People of up to 120 kg step on the 2 mm steel end covers of a simulator's base, and each cover needs stiffening near its narrow edge; 120 pieces a year. The cover is 492 mm wide between its side folds at that edge and widens by 31° on each side. Its folded skirts carry the load down to the frame. The stiffener is centred 53 mm from the edge. A 42 mm round cup, welded under the sheet, has its centre 11.3 mm from the edge, and cables pass 26 mm below the sheet.

A 1,200 N footstep in the middle, over about 560 mm between skirts, bends the stiffener by 1,200 × 560 / 4 = 168 N m. Rectangular tube of 40 × 20 × 1.5 mm laid flat has a section modulus of about 1,100 mm³, so it sees about 150 MPa. In S355 that leaves a factor above two.

Laid flat, it hangs 20 mm below the sheet and clears the cables by 6 mm. Its near side lies 33 mm from the cover's edge, and the cup reaches to 32.3 mm, so the two just pass. The cover is 532 mm wide there, and a tube sawn square at 520 mm would keep 6 mm from each fold at that side, but 30 mm at the far side, as the folds slant. That stops too short of the skirts: half the footstep, 600 N, would cross 18 mm of bare sheet at each end, and on a strip as wide as the tube 600 × 18 / (40 × 2² / 6) gives about 400 MPa, where mild steel yields at 235 MPa. So I mitre both ends at 31° to follow the folds, with the long side away from the cover's narrow edge, and make the tube 555 mm long on its centre line, so that it ends at the folds. Even a whole footstep at one end then crosses only some 4 mm of sheet, at about 180 MPa. Two mitre cuts in stock tube are all the work it needs before welding.

The model, in CadQuery:

```python
"""Waist rib."""

import math
import cadquery as cq

TUBE_R = 3
COVER_RIB = (40, 20, 1.5)
WAIST_RIB_L = 555
WAIST_RIB_MITRE = 31  # its ends follow the cover's slanting folds


def tan(degrees):
    return math.tan(math.radians(degrees))


def tube_corner(thick):
    return max(TUBE_R, 1.2 * thick)


def box_tube(w, h, thick, length, mitres=(0, 0)):
    """A tube along x about the origin, w along y. Each end is mitred about z."""
    corner = tube_corner(thick)
    blank = length + 2 * w
    bore = (
        cq.Workplane("XY")
        .box(blank, w - 2 * thick, h - 2 * thick)
        .edges("|X")
        .fillet(corner - thick)
    )
    tube = cq.Workplane("XY").box(blank, w, h).edges("|X").fillet(corner).cut(bore)

    left, right = mitres
    outline = [
        (-length / 2 - w * tan(left), -w),
        (length / 2 - w * tan(right), -w),
        (length / 2 + w * tan(right), w),
        (-length / 2 + w * tan(left), w),
    ]
    return tube.intersect(cq.Workplane("XY").polyline(outline).close().extrude(h, both=True))


WAIST_RIB_TUBE = (*COVER_RIB, WAIST_RIB_L, (WAIST_RIB_MITRE, -WAIST_RIB_MITRE))  # the long side, at -y, lies away from the cover's narrow edge

result = box_tube(*WAIST_RIB_TUBE)
```
